A tow tractor's camera arch stands on two box-section posts, 60 mm deep with 3 mm walls. Each needs a foot that spreads it onto the side of the frame: 600 feet a year.

Measure forward from the bulkhead's face and up from the floor. The post covers 0 to 60 mm forward and starts at 260 mm. Between its inner wall and the frame's side there are 10 mm, and at least 3 mm of that must stay free for shims.

The frame has M12 threads 30 and 78 mm forward, at 310 and 580 mm. A cable bush needs a 25 mm hole, 30 mm forward at 500 mm. The post's inner wall has holes to match, and its outer wall has 22 mm holes through which the heads of the two rear bolts pass. The frame's side ends 98 mm forward and 700 mm up.

A rider's pull on the arch brings 250 N·m in the plane of the joint. The arch is lowered on as one welded piece, so expect its holes to be a little out. Indoor use.

Two of the four bolts lie in front of the post, so the foot has to be wider than the post. A flat plate welded to the post's inner wall does it, in S235 like the frame.

The gap decides the thickness: 6 mm of the 10 mm leaves 4 mm for shims. That is ample, since the bolts sit 137 mm from the middle of their pattern and 250 N·m puts only 0.46 kN on each.

The pad runs from 2 to 96 mm forward, just inside the edges of the frame's side. That leaves 36 mm in front of the post for the front bolts. It reaches from 270 to 630 mm, 40 to 50 mm beyond the bolt rows, which also gives the weld to the post a length of 360 mm.

The bolt holes are 13.5 mm, so the welded arch finds all its threads. The 25 mm cable hole lines up with the frame's. Corners have an 8 mm radius. The plate is laser-cut and needs no machining.

CAD program (build123d, mm):

```python
"""Foot pad.

x runs to the rear, with the bulkhead's face at x = 210; y is the height over the floor, and z the thickness.
"""

from functools import cache
from build123d import *

CLEARANCE = {3: 3.4, 4: 4.5, 5: 5.5, 6: 6.6, 8: 9, 10: 11, 12: 13.5, 16: 17.5}
FOOT_GAP = 4
PLATE = 20
LIGHT_PLATE = 15
BAY_Y = 230
WALL_Y = BAY_Y - PLATE
LOOM_HOLE = 25
COWL_INSIDE = 387
COWL_HALF = COWL_INSIDE + LIGHT_PLATE
COWL_Y = 112
POST_W = 40
POST_X = 432
POST_Y = 180
FOOT_PAD_T, FOOT_PAD_Z = POST_X - POST_W / 2 - COWL_HALF - FOOT_GAP, (270, 630)
FOOT_BOLTS, FOOT_LOOM = [(y, z) for y in (132, POST_Y) for z in (310, 580)], (POST_Y, 500)


def span(x0, x1, y0, y1, radius=0, mode=Mode.ADD):
    """Draws a rectangle between its edges."""
    with Locations(((x0 + x1) / 2, (y0 + y1) / 2)):
        if radius:
            RectangleRounded(abs(x1 - x0), abs(y1 - y0), radius, mode=mode)
        else:
            Rectangle(abs(x1 - x0), abs(y1 - y0), mode=mode)


def holes(places, d, depth=None):
    with Locations(*places):
        Hole(d / 2, depth)


def foot_plate(thickness):
    with BuildPart() as plate:
        with BuildSketch():
            span(COWL_Y + 2, WALL_Y - 2, *FOOT_PAD_Z, 8)
        extrude(amount=thickness)
        holes(FOOT_BOLTS, CLEARANCE[12])
        holes([FOOT_LOOM], LOOM_HOLE)
    return plate.part


@cache
def make_foot_pad():
    return foot_plate(FOOT_PAD_T)


result = make_foot_pad()
```
